- A fixed axle for one track wheel of a 250 kg mower; the wheel turns on it.
- Datum: the wheel's middle plane.
- Two 6204 bearings, 20 mm bore, centred 15.9 mm to each side.
- Bearings and spacers form a pack 81.4 mm long. It stands between two 4 mm beam flanges, 82 mm apart inside.
- An M10 × 25 bolt comes through an 11 mm opening in each flange. At some wheels it also passes a 4 mm yoke.
- The bolts must clamp the flanges on the pack.
- Worst load: the whole machine on one wheel, 2.45 kN.
- Wet soil outside; 4,800 needed a year.

The clamping decides the length. If the axle were longer than the pack, the bolts would pull the flanges onto the axle and leave the bearings loose. At 81 mm it is 0.4 mm shorter, so the pack always takes the clamp.

The diameter is 19.98 mm, which slides into the bearings by hand. Each end is tapped M10, 26 mm deep. The bolt enters by up to 21 mm, so it can't bottom, and behind a yoke it still has nearly 17 mm.

In bending, half the load acts 25.1 mm from each flange: 1,227 N × 25.1 mm = 30.8 N m. At the tapped section that is about 42 MPa, low for C45, so a drop off a kerb has room. It is turned from bar, with 1 mm chamfers to lead it into the bearings.

The part in build123d (millimetres):

```python
"""Wheel axle."""

from build123d import *

UP = (0, 0, 1)
DOWN = (0, 0, -1)
AHEAD = (1, 0, 0)
AXLE_D, AXLE_L, AXLE_TAP = 19.98, 81, 26


def at(x, y, z, way=UP, across=None):
    """A place whose z axis points along way."""
    return Location(Plane((x, y, z), x_dir=across or ((0, -way[0], 0) if way[0] else AHEAD), z_dir=way))


with BuildPart() as axle:
    Cylinder(AXLE_D / 2, AXLE_L)
    chamfer(axle.edges().filter_by(GeomType.CIRCLE), 1)
    with Locations(at(0, 0, AXLE_L / 2), at(0, 0, -AXLE_L / 2, DOWN)):
        Hole(10 / 2, AXLE_TAP)  # M10

result = axle.part
```
